A hand-pumped press needs a relief valve body, 300 a year, that stands in its oil tank and lets oil out at 40.5 MPa past a 3 mm ball held down with 127 N. It fits an M10 x 1 port, 10 mm deep, over a copper washer 14 mm across and 1 mm thick; from the washer's top, the ball's centre is at 4.6 mm, a sliding guide has a 6 mm nose up to 7.8 mm and a 10 mm collar up to 9.8 mm, and a spring 9.5 mm across reaches from there to an M12 setting screw at 30.3 mm, which is locked by a nut 18 mm across flats. Room ends 18 mm to each side of the axis, 17 mm in front, 21 mm behind and 48.5 mm up.

The spring and the opening pressure fix the jet: 127 N / 40.5 MPa = 3.14 mm², a 2 mm hole. I ream it and lap the floor round it, as the ball seals on the edge where they meet. The body is 42CrMo4, turned from hexagon bar and nitrided at the seat.

The 10.2 mm bore guides collar and spring. A 3 mm cross hole at 5.3 mm lets the oil out beside the guide's nose, below the collar. The collar nearly fills the bore, so a second hole at 19 mm lets oil in and out of the spring's room.

The hexagon is 22 mm, because its socket must pass over the lock nut, whose corners measure 20.8 mm. At 38 mm high, the body gives the M12 screw about 7 mm of thread.

Oil lifts the body with 40.5 MPa × 82 mm² = 3.3 kN. The neck under the head has 48 mm² round its 3 mm duct, so it sees 68 MPa before tightening.

CAD program (CadQuery, mm):

```python
"""Relief body. The ball seats on the edge at which the reamed jet meets the nitrided and lapped floor."""

from math import cos, radians, tan
import cadquery as cq

EDGE = 0.5  # chamfer
FINE_EDGE = 0.3
MOUTH = 2 * FINE_EDGE  # the tapped hole is countersunk this much over its size; the reamed jet keeps its sharp edge
DRILL_POINT = 118
PORT_PITCH = 1
RUN_OUT = {0.75: 1, 1: 1.5, 1.5: 2.5, 2: 4}  # by pitch: length of the groove in which a thread ends
UNDER_ROOT = {0.75: 0.6, 1: 0.8, 1.5: 1.15, 2: 1.5}  # by pitch: depth of that groove, and the chamfer at the tip
DUCT_D = 3
PORT_M = 10
PORT_SHANK = 9
RELIEF_BORE = 10.2
RELIEF_JET_D = 2  # reamed H7
RELIEF_HEX = 22  # its socket passes over the lock nut
RELIEF_H = 38
RELIEF_FLOOR = 3.5
RELIEF_M = 12
RELIEF_TAPPED = 11
RELIEF_VENTS = (5.3, 19)


def point_length(d, angle=DRILL_POINT):
    """How far a drill's point runs ahead of the diameter d."""
    return d / 2 / tan(radians(angle / 2))


def turned(*corners):
    """A turned shape, from the corners (diameter, z) of its half section."""
    return (
        cq.Workplane("XZ")
        .polyline([(d / 2, z) for d, z in corners])
        .close()
        .revolve(360, (0, 0, 0), (0, 1, 0))
    )


def hexagon_head(across_flats, start, end):
    """A hexagon with its corners chamfered at 30 degrees."""
    corners = across_flats / cos(radians(30)) + EDGE
    face_d = across_flats - EDGE
    drop = (corners - face_d) / 2 * tan(radians(30))
    crown = turned((0, start), (face_d, start), (corners, start + drop), (corners, end - drop), (face_d, end), (0, end))
    return (
        cq.Workplane("XY", origin=(0, 0, start))
        .polygon(6, across_flats / cos(radians(30)))
        .extrude(end - start)
        .intersect(crown)
    )


# The threaded shank, with a chamfer at its tip and a groove at its shoulder
shank = (
    cq.Workplane("XY", origin=(0, 0, -PORT_SHANK))
    .circle(PORT_M / 2)
    .extrude(PORT_SHANK - RUN_OUT[PORT_PITCH])
    .faces("<Z")
    .chamfer(UNDER_ROOT[PORT_PITCH])
    .faces(">Z")
    .workplane()
    .circle(PORT_M / 2 - UNDER_ROOT[PORT_PITCH])
    .extrude(RUN_OUT[PORT_PITCH])
)

duct = turned((0, -PORT_SHANK), (DUCT_D, -PORT_SHANK), (DUCT_D, 0), (0, point_length(DUCT_D)))

vents = (
    cq.Workplane("XZ")
    .pushPoints([(0, z) for z in RELIEF_VENTS])
    .circle(DUCT_D / 2)
    .extrude(RELIEF_HEX, both=True)
)

result = (
    hexagon_head(RELIEF_HEX, 0, RELIEF_H)
    .union(shank)
    .faces(">Z")
    .workplane()
    .cskHole(RELIEF_M, RELIEF_M + MOUTH, 90, depth=RELIEF_TAPPED)
    .faces(">Z")
    .workplane()
    .hole(RELIEF_BORE, RELIEF_H - RELIEF_FLOOR)
    .faces(">Z")
    .workplane()
    .hole(RELIEF_JET_D)
    .cut(duct)
    .cut(vents)
)
```
